- Holds a round sheet steel oil tank against the flat face of a manifold. The tank comes off for cleaning.
- Datum: the manifold's face, centre of the tank.
- Tank neck: 123 outside, wall 1.5, steel DC01. It begins 0.5 mm off the face, and this part is fixed to it for good.
- Manifold: four M6 threads, 11 deep, at (±54, ±54), in round lugs of 9 mm radius.
- A separate ring inside the neck does the sealing; this part only holds.
- Load: tank and oil weigh about 5 kg, with their centre some 110 mm from the face. No pressure inside.
- Workshop air, dust and oil drips.
- 2,000 are needed a year.

Tank and oil give about 5 x 9.81 x 0.11 = 5.4 N m, shared by screws 108 mm apart, so thin plate will do. I cut it by laser from 3 mm S235, which welds easily to the neck and needs no tool.

The hole is 123.4, so the neck slips in with 0.2 mm all round for the weld. A plain 126 mm square, matching the lugs with 9 mm corners, would leave only 1.3 mm of metal at the middle of each side. A 134 mm circle added to the square brings that to 5.3 mm.

Four holes of 6.6 take the M6 screws. The flange lies flat on the manifold, with the neck's edge 0.5 mm back, so plate and not sheet edge takes the clamping. It is powder coated together with the tank after welding.

The part in CadQuery (millimetres):

```python
"""Tank flange."""

import cadquery as cq

CLEAR_M6 = 6.6
LUG_XY = 54
FLANGE_W, FLANGE_D, FLANGE_T, FLANGE_HOLE = 126, 134, 3, 123.4

flange = (
    cq.Workplane("XY")
    .rect(FLANGE_W, FLANGE_W)
    .extrude(FLANGE_T)
    .edges("|Z")
    .fillet(FLANGE_W / 2 - LUG_XY)
    .union(cq.Workplane("XY").circle(FLANGE_D / 2).extrude(FLANGE_T))
    .faces(">Z")
    .workplane(origin=(0, 0, 0))
    .hole(FLANGE_HOLE)
    .rarray(2 * LUG_XY, 2 * LUG_XY, 2, 2)
    .hole(CLEAR_M6)
)

result = flange
```
